- Output contact of a plug-in 48 V supply; two share the 100 A of the minus pole.
- All lengths are from the floor of the plug, where the mating socket comes to rest.
- The socket takes 5 mm round pins.
- The floor has a 5.15 mm bore with a recess, 7.3 across and 1.5 deep, on the socket side. The bore runs back 8.5 mm.
- There a copper busbar, 2 mm thick, waits with a 3.94 mm hole; the joint must carry the current and the pull of parting.
- The plus pins stand 12.5 high and must make first. An enable contact, 4.5 high, must part at least 3 mm before this pin does, so that no current is broken here.
- 40,000 a year, indoors.

50 A through a short pin is mainly a matter of heat. Copper is chosen over brass, which would make about 3.6 times the loss in the same size. The shank's 19.6 mm² carries 2.5 A/mm², and the 4 mm tail 4.0. Cold heading forms the pin in two blows; silver plating keeps the contact good.

Its height is 8 mm. That is 4.5 less than the plus pins, and the enable contact parts 3.5 mm earlier.

A collar 7 mm across and 1.5 thick fills the recess and carries the socket's push. The tail is 0.06 mm larger than the busbar's hole and is pressed in, so no solder is needed on this heavy copper. It is 3 mm long and stands 1 mm out of the bar. The shoulder where it starts stops the bar at the end of the bore. A 1.8 mm radius on the nose leads into the socket.

The model, in OpenSCAD:

```openscad
// Minus pin.

$fn = 96;

D = 415;
DC_PLUG = [57.25, 75.5, 18.5, D + 19, D + 2];
PLUG_Y = 408.5;
DC_PIN_D = 5;
DC_TAIL_D = 4;
MINUS_L = 8;
COLLAR = 1.4;
COLLAR_T = 1.5;
BUS_T = 2;

BUS_TAIL = [DC_TAIL_D, BUS_T + 1];

// Points of a quarter circle about c, counterclockwise from angle a.
function quarter(c, r, a) =
    let (n = ceil($fn / 4))
    [for (i = [0 : n]) c + r * [cos(a + 90 * i / n), sin(a + 90 * i / n)]];

// Along z from the housing's floor: tail, neck, sunk collar, shank and round nose.
module make_pin(d, length, neck, tail_d, tail_l) {
    r = d / 2;
    collar = COLLAR * d / 2;
    tail = tail_d / 2;
    start = -neck - tail_l;
    nose = 0.36 * d;
    edge = 0.08 * d;

    rotate_extrude()
        polygon(concat(
            [[0, start]],
            quarter([tail - edge, start + edge], edge, -90),
            [[tail, -neck], [r, -neck], [r, -COLLAR_T]],
            quarter([collar - edge, -COLLAR_T + edge], edge, -90),
            quarter([collar - edge, -edge], edge, 0),
            [[r, 0]],
            quarter([r - nose, length - nose], nose, 0),
            [[0, length]]
        ));
}

make_pin(DC_PIN_D, MINUS_L, DC_PLUG[4] - PLUG_Y, BUS_TAIL[0], BUS_TAIL[1]);
```
